- Carries an optional end-of-travel switch on a round cover, at any angle. Distances in mm along the cover's axis from the middle of a clamp slot; rearward is positive.
- Cover: 29 across on both sides of the slot, widening forward at 0.6°. The slot is 3.3 wide. A toothed rim, 30.2 across, starts at 4.35. A flange face stands at −17.35.
- Clamping: an M2.5 × 8 pan screw, head 5 across, passes through the slot into a nut block whose underside is 8.3 from the axis.
- Switch: lies along either side, right-hand or left-hand. A notch 1 wide at 3 locates it, and a 2.2 × 4.5 tapping screw at −14.3 holds it.
- Stay within 24 of the axis.
- Indoors, shaken by the end blows of a rotary table.
- Two per unit, 6,000 a year.

The holder needs a saddle, two pockets and screw seats in a small space, so it is moulded in glass-filled PBT.

It runs from −17 to 7.2, just clear of the flange face. The saddle follows the 29 mm cover on both sides of the slot, so the clamp screw pulls it down evenly, and it steps out to 30.8 mm over the toothed rim.

The clamp screw's head sits in a 6 mm well, 16.3 mm from the axis. An 8 mm screw then ends level with the underside of the nut block, and 1.8 mm of plastic lies under the head.

Below the overhanging top, each side has a pocket that is open at the front and closed by a 1.6 mm wall at the rear. One moulding therefore takes either hand of switch. A 1 mm rib in each pocket enters the switch's notch. A deck at the front carries the tapping screw. The base is cored between the two screws to even out the walls.

The part in build123d (millimetres):

```python
"""Switch holder."""

from math import cos, radians, sin, tan
from build123d import *

EDGE = 0.3
DRAFT = 1
LEAST_DRAFT = 0.6
FLANGE_R = 21.5
BARREL_R = 14.5
SKIRT = 2.7
POST_PILOT_D = 1.75
CLAMP_SLOT = 3.3
END_PLATE_R = 15.1
HOLDER_FRONT = -17
HOLDER_STEP = -10.5
HOLDER_REAR = 7.2
HOLDER_END_WALL = 1.6
HOLDER_CROWN = 21
HOLDER_SHOULDER = (20.3, 5)
HOLDER_WAIST = (18.2, 6.1)
HOLDER_FOOT = (13.9, 3.8)
HOLDER_EAVES = 17.6
HOLDER_DECK = 19.5
HOLDER_SEAT = 16.3
HOLDER_WELL_R = 3
HOLDER_BLEND = 0.3
HOLDER_RIB_OFFSET = 3
HOLDER_RIB_WIDTH = 1
HOLDER_RIB_HEIGHT = 0.4
HOLDER_HOLE_R = 1.4
SWITCH_SCREW_OFFSET = -14.3
SWITCH_PILOT_R = POST_PILOT_D / 2


def polar(radius, angle):
    return radius * cos(radians(angle)), radius * sin(radians(angle))


def lean(height, angle=LEAST_DRAFT):
    """How far a drafted wall leans over its height."""
    return height * tan(radians(angle))


def half_section(*points):
    """A closed outline of (radius, z) points, to be revolved about Z."""
    with BuildSketch(Plane.XZ, mode=Mode.PRIVATE) as section:
        with BuildLine():
            Polyline(*points, close=True)
        make_face()
    return section.sketch


def flank(angle, distance, z=0):
    """A plane that looks away from the axis at that angle; its y runs along the axis."""
    return Plane((*polar(distance, angle), z), x_dir=(*polar(1, angle + 90), 0), z_dir=(*polar(1, angle), 0))


sides = (HOLDER_SHOULDER, HOLDER_WAIST, HOLDER_FOOT)
foot_x, foot_y = HOLDER_FOOT
waist = Plane.YZ.offset(HOLDER_WAIST[0])
rim = CLAMP_SLOT / 2 + SKIRT - EDGE
with BuildPart() as holder:
    with BuildSketch(Plane.XY.offset(HOLDER_FRONT)):
        with BuildLine():
            outline = Polyline(*sides, *[(x, -y) for x, y in sides[::-1]])
            ThreePointArc(outline @ 1, (HOLDER_CROWN, 0), outline @ 0)
        make_face()
    extrude(amount=HOLDER_REAR - HOLDER_FRONT, dir=(0, 0, 1))
    # Seen from the side: drafted ends, and the deck for the switch's screw
    with BuildSketch(Plane.XZ):
        with BuildLine():
            Polyline(*[(x, z + way * lean(abs(x - waist.origin.X), DRAFT)) for x, z, way in (
                (foot_x, HOLDER_FRONT, 1), (waist.origin.X, HOLDER_FRONT, 1), (HOLDER_DECK, HOLDER_FRONT, 1), (HOLDER_DECK, HOLDER_STEP, 1),
                (FLANGE_R, HOLDER_STEP, 1), (FLANGE_R, HOLDER_REAR, -1), (waist.origin.X, HOLDER_REAR, -1), (foot_x, HOLDER_REAR, -1))], close=True)
        make_face()
    extrude(amount=BARREL_R, both=True, mode=Mode.INTERSECT)
    fillet(holder.faces().filter_by(GeomType.CYLINDER)[0].edges(), HOLDER_BLEND)
    # A pocket in each side takes a right-hand or a left-hand switch, and a rib locates it
    with BuildSketch(flank(0, foot_x, HOLDER_REAR - HOLDER_END_WALL)):
        with GridLocations(4 * foot_y, 0, 2, 1):
            Rectangle(2 * foot_y, HOLDER_REAR - HOLDER_FRONT, align=(Align.CENTER, Align.MAX))
    extrude(amount=HOLDER_EAVES - foot_x, taper=DRAFT, mode=Mode.SUBTRACT)
    with BuildSketch(flank(0, HOLDER_EAVES, HOLDER_RIB_OFFSET)):
        Rectangle(2 * (foot_y + HOLDER_RIB_HEIGHT), HOLDER_RIB_WIDTH)
    extrude(amount=BARREL_R - HOLDER_EAVES, taper=DRAFT)
    # The saddle lies on the cover on both sides of the slot and clears the toothed rim
    revolve(half_section((0, HOLDER_FRONT), (BARREL_R + lean(-HOLDER_FRONT - CLAMP_SLOT / 2), HOLDER_FRONT), (BARREL_R, -CLAMP_SLOT / 2), (BARREL_R, rim),
                         (END_PLATE_R + EDGE, rim), (END_PLATE_R + EDGE, HOLDER_REAR), (0, HOLDER_REAR)), Axis.Z, mode=Mode.SUBTRACT)
    # Cored from below between the screws
    with BuildSketch(flank(0, foot_x, (SWITCH_SCREW_OFFSET - HOLDER_WELL_R + SWITCH_PILOT_R) / 2)):
        RectangleRounded(2 * (foot_y - HOLDER_END_WALL), -SWITCH_SCREW_OFFSET - HOLDER_WELL_R - SWITCH_PILOT_R - 2 * HOLDER_END_WALL, 2 * EDGE)
    extrude(amount=HOLDER_WAIST[0] - EDGE - foot_x, taper=DRAFT, mode=Mode.SUBTRACT)
    with BuildSketch(flank(0, FLANGE_R)):
        Circle(HOLDER_WELL_R)
    extrude(amount=HOLDER_SEAT - FLANGE_R, taper=DRAFT, mode=Mode.SUBTRACT)
    with Locations(flank(0, HOLDER_SEAT)):
        Hole(HOLDER_HOLE_R)
    with Locations(flank(0, HOLDER_DECK, SWITCH_SCREW_OFFSET)):
        Hole(SWITCH_PILOT_R)

result = holder.part
```
